- Keeps rain out of a smoker's chimney while letting smoke out sideways.
- Datum: the chimney's axis, at the tube's top end.
- Chimney: 60 mm square outside. Its narrowest passage, a 56 mm round hole, has 2,463 mm², and the cap must not throttle it.
- Support: four steel tabs, one a side, 14 wide and 1 thick. Their upper faces rise inward at 32° to the horizontal, from 28 out and 31.5 up to 18.7 out and 37.3 up. The cap is welded to them, and can only be reached from outside.
- Rain falling up to 20° off the vertical must miss the tube's mouth.
- Smoke at 120 °C, weather; no load beyond its own weight.
- Annual quantity 30,000.

The tabs set the roof's slope: four faces at 32°, which lie flat on them. The cap is 80 mm square, so it overhangs the tube by 10 on each side. Its lower edge comes 20 above the tube's end, and rain clears the mouth up to atan(10/20) = 27° off the vertical. Harder-driven rain gets in. Between the supports, the way out for smoke is 4 × (60 − 14) × 20 = 3,680 mm², about 1.5 times the narrowest passage.

I draw it from 0.8 mm DC01 in one shallow pan, 20 deep, with a 5 mm upright rim and rounded edges. A drawn roof has no corner seams to leak or rust.

Two 2 mm holes over each tab let the plug welds be made from above. Powder coating follows the welding.

CAD program (FreeCAD, mm):

```python
"""Rain cap. The origin lies on the chimney's axis at the cap's lower edge, 20 above the tube's end."""

from math import radians, tan, cos
import FreeCAD as App
import Part
from FreeCAD import Vector

THIN = 0.8
RAIN_W = 80
RAIN_RIM = 5
RAIN_H = 20
RAIN_SLOPE = 32
RAIN_R = 2.8
PLUG_D, PLUG_HOLES = 2, [(-3.5, 17), (3.5, 17)]  # for the plug welds to the tabs: across each slope, and up it from the rim


def tand(angle):
    return tan(radians(angle))


# The sharp core lies RAIN_R inside the cap's outside
core_x = RAIN_W / 2 - RAIN_R
core_h = RAIN_H - RAIN_R
core_rim = RAIN_RIM + RAIN_R * tand(RAIN_SLOPE) - RAIN_R / cos(radians(RAIN_SLOPE))
core_top = core_x - (core_h - core_rim) / tand(RAIN_SLOPE)

outline = Part.makePolygon([
    Vector(x, -RAIN_W / 2, z)
    for x, z in [
        (-core_x, 0),
        (core_x, 0),
        (core_x, core_rim),
        (core_top, core_h),
        (-core_top, core_h),
        (-core_x, core_rim),
        (-core_x, 0),
    ]
])
profile = Part.Face(outline).extrude(Vector(0, RAIN_W, 0))
core = profile.common(profile.rotated(Vector(0, 0, 0), Vector(0, 0, 1), 90)).Solids[0]

# Rounded skin, open at the bottom
bottom = min(core.Faces, key=lambda face: face.CenterOfMass.z)
room = core.makeThickness([bottom], RAIN_R - THIN, 1e-4, True)
cap = core.makeThickness([bottom], RAIN_R, 1e-4, True).cut(room)

# Plug holes, square to each slope
plugs = Part.makeCompound([
    Part.makeCylinder(PLUG_D / 2, 5, Vector(x, y, -2.5)) for x, y in PLUG_HOLES
])
plugs.Placement = App.Placement(
    Vector(0, -RAIN_W / 2, RAIN_RIM), App.Rotation(Vector(1, 0, 0), RAIN_SLOPE)
)
for i in range(4):
    cap = cap.cut(plugs.rotated(Vector(0, 0, 0), Vector(0, 0, 1), 90 * i))

result = cap
Part.show(result)
```
